The owner of a floor robot changes its battery from below, with a small cross-head screwdriver. Design the door.

Datum: middle of the battery bay, x forward, z = 0 on the robot's flat underside, z up. The floor is 1.6 mm thick. Its opening runs from x −38.2 to 43.2 and is 24.4 wide, with an extension 13.4 wide back to x −45.2. Over the extension, at x −41, a boss with a 1.6 mm pilot for a 2 mm screw starts at z 1.6. At the front, a slot 16.8 wide and 1.6 high lies on top of the floor as far as x 46.5.

The bay inside is 72 x 20 mm, its roof at z 20.8. Near its front end two stops for the cell hang from the roof beside the walls, from y ±7.6 outward. Their rear faces are at x 32.9, and they end at z 7.2. The cell is 18.4 mm across, 68 long and 38 g, its axis along x at z 11.4. It must not rattle or drop. 200,000 a year.

One screw is enough if the other end hooks in, so the front has a tongue 16 mm wide and 1.4 thick. It reaches 2.3 mm over the chassis floor. The owner tilts the door in, and a 2 mm screw at x −41 closes it through a 2.3 mm hole.

The plate is an ABS moulding, 1.6 mm thick like the floor, so it lies flush. It is 0.2 mm smaller than the opening all round.

Two ribs, 5 mm high and 1.2 thick, run along it at y ±8.9 and make it a channel. They fit inside the bay's walls and lie beside the cell.

Two cross ribs at x ±26 are cut to a radius 0.1 mm larger than the cell's and cradle it. They stop it from rolling and tie the long ribs together.

The moulding alone would let the cell rattle: it leaves 0.1 mm of air below it, 0.2 above and about 0.5 endways. So a strip of soft foam (3 kPa at 40%), 48 x 10 mm and 2 thick, is stuck to the plate between the cross ribs. Squeezed to 0.8 mm under the cell's middle, it holds the cell against the roof with about 1.3 N, over three times the cell's weight of 0.37 N. The roof takes the other 0.9 N, and at a friction of 0.3 the two grip the cell endways with about 0.7 N, also more than its weight.

The part in CadQuery (millimetres):

```python
"""Battery door. About the middle of the bay, z = 0 on its outside. Two ribs beside the cell make it a channel"""

import cadquery as cq

WALL = 1.6
THIN_WALL = 1.4
RIB_DRAFT = 0.6
SMALL_CLEAR = 2.3
BELLY_Z = 7.0
FLOOR_Z = BELLY_Z + WALL
CELL_D = 18.4
BAY_L = 72.0
BAY_W = 20.0
CELL_Z = FLOOR_Z + 0.6 + CELL_D / 2
DOOR_X0, DOOR_X1, DOOR_W, DOOR_SCREW_X = -38.0, 43.0, 24.0, -41.0
DOOR_EAR_W, DOOR_RIB_H, TONGUE_W, TONGUE_L = 13.0, 5.0, 16.0, 2.5


def span(x0, x1, half, z0, z1):
    """A block from x0 to x1 on the centreline, from z0 to z1."""
    return cq.Workplane(origin=((x0 + x1) / 2, 0, z0)).box(x1 - x0, 2 * half, z1 - z0, centered=(True, True, False))


rib_y = BAY_W / 2 - 1.1
# a foam strip, 48 x 10 x 2, is stuck to the plate between them and presses on the cell
cell = cq.Workplane("YZ", origin=(-BAY_L / 2, 0, CELL_Z - BELLY_Z)).circle(CELL_D / 2 + 0.1).extrude(BAY_L)
cradles = (
    cq.Workplane(origin=(0, 0, WALL))
    .rarray(52, 1, 2, 1)
    .rect(1.2, 2 * rib_y)
    .extrude(3)
    .cut(cell)
)
ribs = (
    cq.Workplane(origin=(0, 0, WALL))
    .rarray(1, 2 * rib_y, 1, 2)
    .rect(BAY_L - 1.2, 1.2)
    .extrude(DOOR_RIB_H, taper=RIB_DRAFT)
)
plate = span(DOOR_X0, DOOR_X1, DOOR_W / 2, 0, WALL).edges("|Z").fillet(2)
ear = span(DOOR_SCREW_X - 4, 0, DOOR_EAR_W / 2, 0, WALL).edges("|Z").fillet(4)
tongue = span(DOOR_X1 - 2.4, DOOR_X1 + TONGUE_L, TONGUE_W / 2, WALL, WALL + THIN_WALL)
screw_hole = cq.Workplane(origin=(DOOR_SCREW_X, 0, 0)).circle(SMALL_CLEAR / 2).extrude(WALL)

door = plate.union(ear).union(cradles).union(ribs).union(tongue).cut(screw_hole)

result = door
```
